The control arm of a model-aircraft servo turns the output shaft's rotation into a pushrod's stroke. Heights are from the shaft's end, downward negative.

- Shaft: standard 25-tooth servo spline, 5.94 mm across, from -3.6 to 0, its last 0.6 mm tapered to 4.8 mm
- M3 x 5 centre screw, head 5.6 mm across, set in a low-strength threadlocker that a screwdriver undoes; the thread in the shaft starts at its end
- Owners fit and remove the arm by hand; once screwed down it must have no play
- Pushrod holes: 2 mm at 15 mm and 3 mm at 19 mm from the axis
- Servo roof at -5.0, with a raised frame up to -4.6 that the arm sweeps over
- A soft O-ring, bore 6 mm, cord 1.8 mm, lies on the roof and is to be squeezed by about a tenth
- 0.43 N m at stall, either way; outdoors, with vibration
- 30,000 a year, one per servo

Stall torque puts 0.43 / 0.019 = 22.6 N on the outer pin. Beside the hub the blade is 9.9 x 1.8 mm, and this pull bends it with only about 10 MPa. Strength is easy; keeping the joint tight is not. A plastic hub would creep under the screw, so I use 7075-T6 aluminium, milled from both sides and anodised.

The spline socket is broached with a little room at each flank, so the arm slides on by hand. An undercut 0.8 mm high at its end lets the broach's chips break off. The screw then pulls a 0.8 mm web against the shaft's end. The room at the flanks stays, so it is friction on this ring, 3.2 to 4.8 mm across, that keeps the arm from rocking. Tightened to 1 N m, the screw pulls with about 1 / (0.2 x 0.003) = 1,670 N; at a friction of 0.15 and a mean radius of 2 mm that holds 0.50 N m, against 0.43 at stall. A class 4.8 screw can't bear this pull, so the screw must be class 8.8, with the shaft's end free of grease and threadlocker on the thread against vibration. Its head sits in a 6.2 mm recess.

The 11 mm hub reaches down to -3.4 mm, which leaves 1.6 mm over the roof and squeezes the 1.8 mm O-ring by a ninth. The blade starts level with the shaft's end, well above the frame, with a 1 mm fillet under its root.

The model, in build123d:

```python
"""Arm. Z runs up the output axis, and the shaft's end, from which the brief counts heights, lies at z = 33.9."""

import math
from collections import namedtuple
from build123d import *

Teeth = namedtuple("Teeth", "module count shift backlash angle", defaults=(0, 20))
SPLINE = Teeth(0.22, 25, 0, 0.02, 30)  # 25-tooth servo spline, 5.9 across
SHAFT_TOP = 33.9
SOCKET_BORE = 5.2
SOCKET_MOUTH = 6.2
CHIP_ROOM = 0.8
SOCKET_PLAY = 0.045  # at both ends of the socket's straight flanks: room for the spline's curved ones and the anodising, so that the arm goes on by hand
HUB_D, HUB_Z, CROWN_D, CROWN_Z = 11, 30.5, 9.4, 36.5
BLADE_Z, BLADE_T, BLADE_FILLET, TIP_R = 33.9, 1.8, 1, 3.5
ARM_HOLES = (15, 2), (19, 3)  # radius, diameter
RECESS_D, RECESS_Z, HUB_CHAMFER = 6.2, 34.7, 0.2
ARM_SCREW_CLEAR = 3.2


def polar(radius, angle):
    return radius * math.cos(angle), radius * math.sin(angle)


def tip_d(teeth):
    return teeth.module * (teeth.count + 2 + 2 * teeth.shift)


def half_tooth(teeth, radius):
    """Half the angle that an involute tooth covers at this radius."""
    pressure, pitch_r = math.radians(teeth.angle), teeth.module * teeth.count / 2
    thickness = teeth.module * (math.pi / 2 + 2 * teeth.shift * math.tan(pressure)) - teeth.backlash
    roll = math.acos(min(1, pitch_r * math.cos(pressure) / radius))
    return thickness / (2 * pitch_r) + math.tan(pressure) - pressure - math.tan(roll) + roll


def socket_points():
    """The arm's side of the spline, with a groove on +X."""
    step, inner, outer = 2 * math.pi / SPLINE.count, SOCKET_BORE / 2 - 0.02, tip_d(SPLINE) / 2 + 0.03
    wide, narrow = (half_tooth(SPLINE, r) + SOCKET_PLAY / r for r in (inner, outer))
    return [polar(r, k * step + a) for k in range(SPLINE.count) for r, a in ((inner, -wide), (outer, -narrow), (outer, narrow), (inner, wide))]


def arm_outline():
    """Hub and tip, joined by their tangents."""
    reach = ARM_HOLES[-1][0]
    turn = math.acos((HUB_D / 2 - TIP_R) / reach)
    (hub_x, hub_y), (tip_x, tip_y) = polar(HUB_D / 2, turn), polar(TIP_R, turn)
    with BuildSketch() as outline:
        with BuildLine():
            ThreePointArc((hub_x, hub_y), (-HUB_D / 2, 0), (hub_x, -hub_y))
            Line((hub_x, -hub_y), (reach + tip_x, -tip_y))
            ThreePointArc((reach + tip_x, -tip_y), (reach + TIP_R, 0), (reach + tip_x, tip_y))
            Line((reach + tip_x, tip_y), (hub_x, hub_y))
        make_face()
    return outline.sketch


blade_top, rim = BLADE_Z + BLADE_T, ARM_HOLES[-1][0] + 2 * TIP_R
with BuildPart() as arm:
    with BuildSketch(Plane.XZ) as section:
        Polygon((0, HUB_Z), (HUB_D / 2 - HUB_CHAMFER, HUB_Z), (HUB_D / 2, HUB_Z + HUB_CHAMFER), (HUB_D / 2, BLADE_Z), (rim, BLADE_Z), (rim, blade_top),
                (HUB_D / 2, blade_top), (CROWN_D / 2, CROWN_Z), (0, CROWN_Z), align=None)
        fillet(section.vertices().sort_by_distance((HUB_D / 2, BLADE_Z))[0], BLADE_FILLET)
    revolve(axis=Axis.Z)
    extrude(arm_outline(), amount=CROWN_Z + 1, dir=(0, 0, 1), mode=Mode.INTERSECT)
    for radius, diameter in ARM_HOLES:
        with Locations((radius, 0, blade_top)):
            Hole(diameter / 2)
    with Locations((0, 0, CROWN_Z)):
        CounterBoreHole(ARM_SCREW_CLEAR / 2, RECESS_D / 2, CROWN_Z - RECESS_Z)
    # Socket for the 25-tooth servo spline; the broach runs out into an undercut, where its chips break off
    with Locations(Location((0, 0, HUB_Z), (180, 0, 0))):
        CounterSinkHole(SOCKET_BORE / 2, SOCKET_MOUTH / 2, SHAFT_TOP - HUB_Z, 90)
    with BuildSketch(Plane.XY.offset(HUB_Z)):
        Polygon(*socket_points(), align=None)
    extrude(amount=SHAFT_TOP - CHIP_ROOM - HUB_Z, mode=Mode.SUBTRACT)
    with BuildSketch(Plane.XY.offset(SHAFT_TOP)):
        Circle(SOCKET_MOUTH / 2)
    extrude(amount=-CHIP_ROOM, mode=Mode.SUBTRACT)

result = arm.part
```
